- Holds a standard hobby servo upright on a camera head, so that it can tilt the head through a rod.
- Datum: top of the 5 mm plywood platform, below the servo's output axis. That axis is horizontal, across the head, 25 mm up.
- Servo: case 40.4 × 20 mm, with its long end upwards and its middle 35.1 mm up; ear holes 49.5 × 10 mm apart. The lead leaves the lower end of the case and has to pass through with it.
- Load: up to 48 N, mainly up or down, about 16 mm in front of the ears' mounting face.
- A bundle of seven leads must be tied 23 mm behind the output axis and 20 mm up. The platform ends 15 mm behind that axis.
- The camera's back is 24 mm ahead of the axis.
- One a year; hands reach the top edges.

An L of 2 mm steel with a single bend is enough: a web behind the servo's ears and a foot that runs back under its case. Both are laser-cut flat, so the window costs no extra set-up.

The web is 28 mm wide and 64 mm high. Its 41 × 20.6 mm window passes the case, with a small notch at the bottom for the lead. Four 3.2 mm holes take the ears. At the lower ear holes, the rod's pull bends the web with 48 N × 16 mm over 14.4 mm³, about 53 MPa.

The foot is 22 mm long. Its two M3 holes lie 15 mm from the web and 16 mm apart, under the case, so they are fastened before the servo goes in. When the rod pushes up, the foot bends at these holes with 48 N × 31 mm over 14.1 mm³, about 105 MPa. That is twice the web's stress, but less than half of the 235 MPa at which mild steel yields.

The tie point lies beyond the platform, so a tab grows from the web's rear edge with two holes 9.5 mm apart for a cable tie. The web's top corners and the tab's are rounded to 2 mm.

CAD program (CadQuery, mm):

```python
"""Tilt bracket. Holds the tilt servo upright behind the camera

z = 0 is the platform's top, x = 0 the ears' mounting face and y = 0 the output axis; the head's rear lies toward -y.
TILT_SERVO_AT (x, y, z) and HEAD_TIE_AT (y, z) are in the head's own coordinates: y to the rear, z up from the platform's underside.
"""

import math
import cadquery as cq

TURRET_PLY = 5
SHEET, SHEET_R = 2, 1.6  # the servo brackets' steel and its inside bend radius
CORNER = 2  # of steel that a hand can meet
M3_CLOSE = 3.2
M3_CLEAR = 3.4
SERVO_MID = -10.1  # middle of the case
EAR_PITCH = (49.5, 10)
SERVO_WINDOW, LEAD_NOTCH = (41, 20.6), (2, 4.5)
BRACKET_L = 58.5
TILT_SERVO_AT = (-6, 27, 30)
TILT_BRACKET_W, TILT_BRACKET_FOOT, TILT_BRACKET_HOLES = 28, 22, (15, 16)  # holes: from the web, apart
HEAD_TIE_AT, TIE_TAB = (50, 25), (4, 17)  # on a tab of that bracket: beyond the tie, wide
TIE_PITCH = 9.5


def bent(corner, legs, t, r):
    """The section of a right-angle bend: its outer corner, and how far each leg runs from there."""
    (u, v), (a, b) = corner, legs
    i, j = math.copysign(t, a), math.copysign(t, b)
    return (
        cq.Sketch()
        .polygon([(u, v), (u + a, v), (u + a, v + j), (u + i, v + j), (u + i, v + b), (u, v + b), (u, v)])
        .vertices(cq.selectors.NearestToPointSelector((u + i, v + j, 0)))
        .fillet(r)
        .reset()
        .vertices(cq.selectors.NearestToPointSelector((u, v, 0)))
        .fillet(r + t)
        .reset()
    )


def servo_window():
    """For a standard servo's case, with a notch at +x for its lead."""
    return (
        cq.Sketch()
        .rect(*SERVO_WINDOW)
        .push([(SERVO_WINDOW[0] / 2, 0)])
        .rect(2 * LEAD_NOTCH[0], LEAD_NOTCH[1])
        .reset()
        .clean()
    )


TILT_BRACKET_MID = TILT_SERVO_AT[2] - SERVO_MID - TURRET_PLY  # the window's middle above the platform
TILT_BRACKET_H = TILT_BRACKET_MID + BRACKET_L / 2
TAB_AT = (TILT_SERVO_AT[1] - HEAD_TIE_AT[0], HEAD_TIE_AT[1] - TURRET_PLY)  # the tie's place on the web

bracket = (
    cq.Workplane("XZ", origin=(0, TILT_BRACKET_W / 2, 0))
    .placeSketch(bent((0, 0), (TILT_BRACKET_FOOT, TILT_BRACKET_H), SHEET, SHEET_R))
    .extrude(TILT_BRACKET_W)
    .faces(">Z")
    .edges("|X")
    .fillet(CORNER)
)
tab = (
    cq.Workplane("XY")
    .box(SHEET, -TAB_AT[0], TIE_TAB[1], centered=(False, False, True))
    .edges("|X")
    .fillet(CORNER)
    .translate((0, TAB_AT[0] - TIE_TAB[0], TAB_AT[1]))
)
tie_holes = (
    cq.Workplane("YZ")
    .center(*TAB_AT)
    .rarray(1, TIE_PITCH, 1, 2)
    .circle(M3_CLEAR / 2)
    .extrude(SHEET)
)
window = (
    cq.Workplane("YZ")
    .placeSketch(servo_window().moved(cq.Location((0, TILT_BRACKET_MID, 0), (0, 0, 1), -90)))
    .extrude(SHEET)
)
ear_holes = (
    cq.Workplane("YZ")
    .center(0, TILT_BRACKET_MID)
    .rarray(EAR_PITCH[1], EAR_PITCH[0], 2, 2)
    .circle(M3_CLOSE / 2)
    .extrude(SHEET)
)
foot_holes = (
    cq.Workplane("XY")
    .center(TILT_BRACKET_HOLES[0], 0)
    .rarray(1, TILT_BRACKET_HOLES[1], 1, 2)
    .circle(M3_CLEAR / 2)
    .extrude(SHEET)
)

result = bracket.union(tab).cut(tie_holes).cut(window).cut(ear_holes).cut(foot_holes)
```
